After a truck's bumper is pushed home, a gap remains on each side between its steel band and the frame's side plate. It is nominally 3 mm, but both are weldments and it varies. We need something that fills the gap before the screws are tightened.

Measured along the truck and up from the floor, the two faces overlap from 290 to 375 and from 105 to 215. Two M8 screws cross the gap at 315 and 355, height 145. They are already in, but slack, when your part is fitted. A post ends directly above the gap at height 297. It reaches forward to 345; ahead of it the gap is open from above, and runs on along the frame's skirt, flush with the side plate, to 400.

In service the part is clamped, and a side knock may add 2.6 kN. Expect dust and the odd wet mop. We need 400 a year, two per truck.

The screws stay in place, so the part has to slide over them. I make it a flat plate with two 9 mm slots open at the bottom, and the fitter drops it in from above.

The plate is 85 mm long, the full overlap, and 95 mm high, with its top flush with the band's. It can't enter the gap right under the post: with its lower edge above the band's top at 215 mm, its own top would be at 310. So the fitter lowers it into the gap just ahead of the post, slides it back some 55 mm above the screws, and lets it drop. To pass over the screws, its lower edge must be above 149 mm. That puts its top at about 244, well below the post at 297.

S235 sheet is enough, because a 2.6 kN knock spreads over some 7,500 mm², about 0.3 MPa. The nominal sheet is 3.04 mm. The same outline can be cut from other gauges, so the fitter picks the one that fills the gap. Laser cutting needs no tool for that.

Zinc plating protects it against damp and adds only about 8 µm a side, so the gauge stays true.

The model, in build123d:

```python
"""Bumper shim. Drops over the two slack screws."""

import math
from build123d import *

T3 = 3.04
CLEAR = {3: 3.4, 4: 4.5, 5: 5.5, 6: 6.6, 8: 9, 10: 11, 12: 13.5}  # ISO 273 clearance holes
SIDE_FRONT = 375
BUMPER_BACK = 290
BUMPER_TOP = 215
BUMPER_BOLTS = ((315, 145), (355, 145))
BUMPER_PLAY = T3
BUMPER_SHIM_Z = 120
CUT = Mode.SUBTRACT


def sin(degrees):
    return math.sin(math.radians(degrees))


def tan(degrees):
    return math.tan(math.radians(degrees))


def outline(*points):
    """A face through corners (u, v), or (u, v, radius) where they are rounded."""
    ends = []
    for k, p in enumerate(points):
        here = Vector(*p[:2])
        back, on = ((Vector(*q[:2]) - here).normalized() for q in (points[k - 1], points[(k + 1) % len(points)]))
        if len(p) < 3 or not p[2]:
            ends.append([here])
            continue
        half = back.get_angle(on) / 2
        ends.append([here + back * (p[2] / tan(half)), here + (back + on).normalized() * (p[2] / sin(half) - p[2]), here + on * (p[2] / tan(half))])
    edges = []
    for this, following in zip(ends, ends[1:] + ends[:1]):
        edges += [Edge.make_three_point_arc(*this)] if len(this) == 3 else []
        edges += [Edge.make_line(this[-1], following[0])] if (this[-1] - following[0]).length > 1e-6 else []
    return upward(Face(Wire(edges)))


def upward(face):
    return face if face.normal_at().Z > 0 else -face


def rounded(length, width, r, at=(0, 0)):
    return outline(*((at[0] + a * length / 2, at[1] + b * width / 2, r) for a, b in ((-1, -1), (1, -1), (1, 1), (-1, 1))))


def slot(length, width, at):
    return rounded(length, width, min(length, width) / 2, at)


def plate(face, plane, start, end, mode=Mode.ADD):
    """The face on Plane.XY, XZ or YZ, drawn out between two values of the third coordinate."""
    way = Vector(*(abs(v) for v in plane.z_dir))
    return extrude(Pos(way * start) * (plane * face), end - start, dir=way, mode=mode)


def side_view(face, t):
    """A plate of that outline in x and z, centred on y = 0."""
    return plate(face, Plane.XZ, -t / 2, t / 2)


def both(value):
    return (-value, value)


with BuildPart() as shim:
    side_view(rounded(SIDE_FRONT - BUMPER_BACK, BUMPER_TOP - BUMPER_SHIM_Z, 3, ((SIDE_FRONT + BUMPER_BACK) / 2, (BUMPER_TOP + BUMPER_SHIM_Z) / 2)), BUMPER_PLAY)
    for x, z in BUMPER_BOLTS:
        plate(slot(CLEAR[8], 2 * (z - BUMPER_SHIM_Z) + CLEAR[8], (x, BUMPER_SHIM_Z)), Plane.XZ, *both(BUMPER_PLAY), CUT)

result = shim.part
```
